Fingers must not be drawn in where a conveyor belt runs onto a roller. The place is open to operators, so I want a fixed guard along the whole nip.

Take the roller's axis as zero. The roller is 32 mm in diameter and 350 mm long. The belt, 410 mm wide, comes in level from one side and passes over the top, its underside 16 mm above the axis. The roller's fixed axle is 436 mm long, with an M6 thread in each end. It hangs between two upright plates whose inner faces are 440 mm apart, so 2 mm is free at each end of the axle.

The guard must come close to roller and belt but never touch them, even if someone pushes it with 100 N. Expect glue drips and wiping with water. 120 a year.

The free 2 mm at each axle end settles the fixing: ears of 2 mm sheet fit there, and the axle's own screws clamp them. No other holes or brackets are needed.

I fold the guard from one piece of stainless 304, because it is wiped wet. An upright wall stands 4 mm from the roller, on the side where the belt comes in. At its top a lip runs 14 mm outward, 4 mm under the belt, and so fills the mouth of the nip.

The lip also stiffens the long wall. It gives about 1,030 mm⁴ across the wall, but an angle bends askew, so only about 680 mm⁴ of that counts. 100 N at the middle of a 440 mm span then bends it FL³/48EI = 1.3 mm toward the roller, a third of the gap, and lifts it 0.5 mm toward the belt. It touches neither.

The ears are 15 mm high with 6.6 mm holes, and their outer faces are 440 mm apart.

The model, in CadQuery:

```python
"""Nip guard. Closes the nip where the belt runs onto a return roller, whose axis is its y; the axle's screws clamp its ears."""

import cadquery as cq

TRIM = 2
RAIL = 12
RAIL_GAP = 416
RAIL_OUT = RAIL_GAP / 2 + RAIL
RETURN_D = 32
NIP_GAP, NIP_LIP, NIP_EAR = 4, 14, 15  # a nip guard's gap to roller and belt, its lip under the belt, and its ears
CLEAR = {3: 3.4, 4: 4.5, 5: 5.5, 6: 6.6, 8: 9, 10: 11}

x, top, ear, bend = RETURN_D / 2 + NIP_GAP, RETURN_D / 2 - NIP_GAP, NIP_EAR / 2, 2 * TRIM + 0.5
outer = 2 * TRIM  # a bend's outer radius; its inner one is TRIM

# the web and the lip under the belt
lip = (
    cq.Workplane("XZ")
    .moveTo(x, -ear)
    .lineTo(x, top - outer)
    .tangentArcPoint((outer, outer))
    .lineTo(x + NIP_LIP, top)
    .lineTo(x + NIP_LIP, top - TRIM)
    .lineTo(x + outer, top - TRIM)
    .tangentArcPoint((-TRIM, -TRIM))
    .lineTo(x + TRIM, -ear)
    .close()
    .extrude(RAIL_OUT - bend, both=True)
)

# the web and the ears at its ends
ears = (
    cq.Workplane("XY", origin=(0, 0, -ear))
    .moveTo(-ear, RAIL_OUT)
    .lineTo(x + TRIM - outer, RAIL_OUT)
    .tangentArcPoint((outer, -outer))
    .lineTo(x + TRIM, -RAIL_OUT + outer)
    .tangentArcPoint((-outer, -outer))
    .lineTo(-ear, -RAIL_OUT)
    .lineTo(-ear, -RAIL_OUT + TRIM)
    .lineTo(x + TRIM - outer, -RAIL_OUT + TRIM)
    .tangentArcPoint((TRIM, TRIM))
    .lineTo(x, RAIL_OUT - outer)
    .tangentArcPoint((-TRIM, TRIM))
    .lineTo(-ear, RAIL_OUT - TRIM)
    .close()
    .extrude(NIP_EAR)
)

screws = cq.Workplane("XZ").circle(CLEAR[6] / 2).extrude(RAIL_OUT + 1, both=True)

result = lip.union(ears).cut(screws)
```
